An outdoor servo needs a lid under its motor and wiring, removable for service and tight against dust and jets of water. Measured from the centre of the seam face, a 35 mm motor at y = -24.3 hangs 13.5 mm below the seam, and wires elsewhere hang down to 10.7 mm. The case above is a 90 mm circle cut to 48 mm wide; it has M3 threads at x = ±20, y = ±35 and 2 mm dowels that stand 3 mm out at (15, 38.3) and (-15, -38.3). Its seam face is flat, so any seal needs its place in the lid. The lid may be up to 20 mm deep, and 1,000 are made a year.

The lid is a tray 16 mm deep, milled from 6061-T6, tumbled and anodised. Its floor is 2 mm thick and lies 14 mm below the seam, which clears the motor by 0.5 mm. The side walls are 3 mm, and a round bay of 35.4 mm takes the motor.

The seal groove is 1.2 mm wide and 0.8 mm deep, so a 1 mm cord is squeezed by 20%. It runs outside the four screws. Water could therefore follow a screw inward, and each hole is kept to 3.2 mm to leave a seat for a sealing ring under the head.

The heads are sunk 3.4 mm into the underside, beside the cut-off corners of the bay. Carried straight down, the bay would leave only 0.3 mm of wall there. A ledge 5 mm above the underside steps the bay in by 1 mm and brings that wall to 1.3 mm. The dowel holes are 2.03 mm, an easy fit for a lid that comes off.

The part in CadQuery (millimetres):

```python
"""Bottom cover. z = 0 is its underside; the seam face looks up at z = 16."""

import math
import cadquery as cq

CASE_L = 90
CASE_W = 48
CORNER_R = 2
EDGE_BREAK = 0.3
LOWER_SEAM = 16
OUTPUT_Y = 19
SCREW_X = 20
SCREW_Y = 35
CORNER_SCREWS = [(x, y) for y in (-SCREW_Y, SCREW_Y) for x in (-SCREW_X, SCREW_X)]
HEAD_BORE_D, HEAD_BORE_DEPTH = 5.8, 3.4
# module and teeth; here the gears only place the motor's axis
PINION_1, WHEEL_1 = (0.4, 11), (0.4, 75)
PINION_4, WHEEL_4 = (0.9, 15), (0.9, 43)
FINE_LEAD_IN = 0.2


def centres(pinion, wheel):
    module, pinion_teeth = pinion
    _, wheel_teeth = wheel
    return module * (pinion_teeth + wheel_teeth) / 2


MIDDLE_Y = OUTPUT_Y - centres(PINION_4, WHEEL_4)
MOTOR_Y = MIDDLE_Y - centres(PINION_1, WHEEL_1)
SLIP = 0.02
PIN_PRESS = 0.01
PILOT_UNDER, PILOT_PAST = 0.2, 1  # a reamed hole's drill is so much smaller and deeper
MOTOR_D = 35
MOTOR_CLEAR = 0.2
BAY_W = 42
BAY_L = 82
BAY_CHAMFER = 11.5
BAY_R = 6.5
FLOOR_T, LEDGE_Z, LEDGE_W = 2, 5, 1  # the ledge in the bottom cover leaves a wall round the screw heads
SEAL_INSET = 1.4
SEAL_R = 3
SEAL_GROOVE_W = 1.2
SEAL_GROOVE_DEPTH = 0.8
M3_CLOSE = 3.2
BOTTOM_DOWEL_D, BOTTOM_DOWEL_HOLE = 2, 4
BOTTOM_DOWEL_PLACES = [(side * 15, side * 38.3) for side in (-1, 1)]


def case_plan(inset=0, corner=CORNER_R):
    return (
        cq.Sketch()
        .circle(CASE_L / 2 - inset)
        .rect(CASE_W - 2 * inset, 2 * CASE_L, mode="i")
        .vertices()
        .fillet(corner)
    )


def bay_outline(inset=0, corner=BAY_R):
    """A rectangle whose corners are cut off for the case screws."""
    return (
        cq.Sketch()
        .rect(BAY_W - 2 * inset, BAY_L - 2 * inset)
        .vertices()
        .chamfer(BAY_CHAMFER - inset * (2 - math.sqrt(2)))
        .reset()
        .vertices()
        .fillet(corner)
    )


def up_to_seam(plan, z):
    """A plan extruded from height z to the seam."""
    return cq.Workplane(origin=(0, 0, z)).placeSketch(plan).extrude(LOWER_SEAM - z)


def seal_groove():
    z = LOWER_SEAM - SEAL_GROOVE_DEPTH
    outer = case_plan(SEAL_INSET - SEAL_GROOVE_W / 2, SEAL_R + SEAL_GROOVE_W / 2)
    inner = case_plan(SEAL_INSET + SEAL_GROOVE_W / 2, SEAL_R - SEAL_GROOVE_W / 2)
    return up_to_seam(outer, z).cut(up_to_seam(inner, z))


def motor_chamber():
    return (
        cq.Workplane(origin=(0, MOTOR_Y, FLOOR_T))
        .circle(MOTOR_D / 2 + MOTOR_CLEAR)
        .extrude(LOWER_SEAM - FLOOR_T)
    )


def reamed(d, depth, lead=FINE_LEAD_IN):
    """A reamed hole with a lead-in and its deeper pilot, sunk from z = 0."""
    r = d / 2
    pilot_r = (round(d, 1) - PILOT_UNDER) / 2
    return (
        cq.Workplane("XZ")
        .polyline([
            (0, 0),
            (r + lead, 0),
            (r, -lead),
            (r, -depth),
            (pilot_r, -depth),
            (pilot_r, -depth - PILOT_PAST),
            (0, -depth - PILOT_PAST),
        ])
        .close()
        .revolve(360, (0, 0), (0, 1))
    )


cover = cq.Workplane().placeSketch(case_plan()).extrude(LOWER_SEAM)
cover = cover.faces("<Z").edges().chamfer(EDGE_BREAK)
cover = cover.faces(">Z").edges().chamfer(EDGE_BREAK / 2)

cover = (
    cover
    .cut(up_to_seam(bay_outline(), LEDGE_Z))
    .cut(up_to_seam(bay_outline(LEDGE_W), FLOOR_T))
    .cut(motor_chamber())
    .cut(seal_groove())
)

dowel_hole = reamed(BOTTOM_DOWEL_D + PIN_PRESS + SLIP, BOTTOM_DOWEL_HOLE)
for x, y in BOTTOM_DOWEL_PLACES:
    cover = cover.cut(dowel_hole.translate((x, y, LOWER_SEAM)))

# Counterbore and clearance hole of the case screws
cover = (
    cover.faces("<Z")
    .workplane(origin=(0, 0, 0))
    .pushPoints(CORNER_SCREWS)
    .cboreHole(M3_CLOSE, HEAD_BORE_D, HEAD_BORE_DEPTH)
)

result = cover
```
